- Side wall of a pump's case, and the air inlet for its motor.
- Datum: the head's rear face and the underside of the case, mm.
- The case is 148 high and ends 125.5 behind the head.
- The base has two upright tabs against the panel's inside, 18 wide and 18 high, centred 18.5 and 105.5 behind the head.
- The top cover has two hanging tabs, 11 wide and reaching 15 down, centred 11 and 112 behind the head.
- All four joints are permanent.
- The motor, 56 square and giving off about 8 W, lies 60.5 to 116.5 back with its axis 50 up. Warm air leaves high at the rear.
- A 2.5 probe must not enter. Drips and 70 % ethanol outside.
- 600 a year, the same piece left and right.

Nothing here calls for a bend, because the neighbours bring the tabs. The panel is a flat 1.5 mm sheet of 5052, laser-cut, spot-welded through the tabs and anodised together with the case afterwards. Being flat, the same piece fits left and right.

It measures 125.2 × 148 mm and starts 0.3 mm behind the head, so the case never binds on its front edge.

Four slots, 56 × 2.4 mm, let in air low down, ahead of the motor and beside its front half. Their width keeps out the 2.5 mm probe, and together they open about 530 mm² on each side. They lie between the base's two tabs, at least 3.5 mm clear of either, so the welds keep solid metal. The webs between slots are 3.2 mm.

Small notches, 1.2 mm wide and 2 mm deep, in the top, bottom and rear edges place the panel in the welding jig.

The part in build123d (millimetres):

```python
"""Side panel. x runs rearward from the pump's front face, 48.5 ahead of the head's rear face; y runs up from the case's underside."""

from build123d import *

HEIGHT = 148
LENGTH = 174
HEAD_BACK = 48.5
SHEET = 1.5
VENT_Y, VENT_L, VENT_W, VENT_Z, VENT_PITCH, VENTS = 107.5, 56, 2.4, 15, 5.6, 4
JIG_NOTCHES = [(72.5, HEIGHT), (152.5, HEIGHT), (147.5, 0), (LENGTH, 18), (LENGTH, HEIGHT - 18)]


def span(xs, ys, radius=0, mode=Mode.ADD):
    """A rectangle between two pairs of limits."""
    with Locations((sum(xs) / 2, sum(ys) / 2)):
        size = abs(xs[1] - xs[0]), abs(ys[1] - ys[0])
        return RectangleRounded(*size, radius, mode=mode) if radius else Rectangle(*size, mode=mode)


with BuildPart() as panel:
    with BuildSketch():
        span((HEAD_BACK + 0.3, LENGTH), (0, HEIGHT))
        with Locations(*((VENT_Y, VENT_Z + k * VENT_PITCH) for k in range(VENTS))):
            SlotOverall(VENT_L, VENT_W, mode=Mode.SUBTRACT)
        for y, z in JIG_NOTCHES:
            with Locations((y, z)):
                SlotOverall(4, 1.2, rotation=0 if y == LENGTH else 90, mode=Mode.SUBTRACT)
    extrude(amount=SHEET)

result = panel.part
```
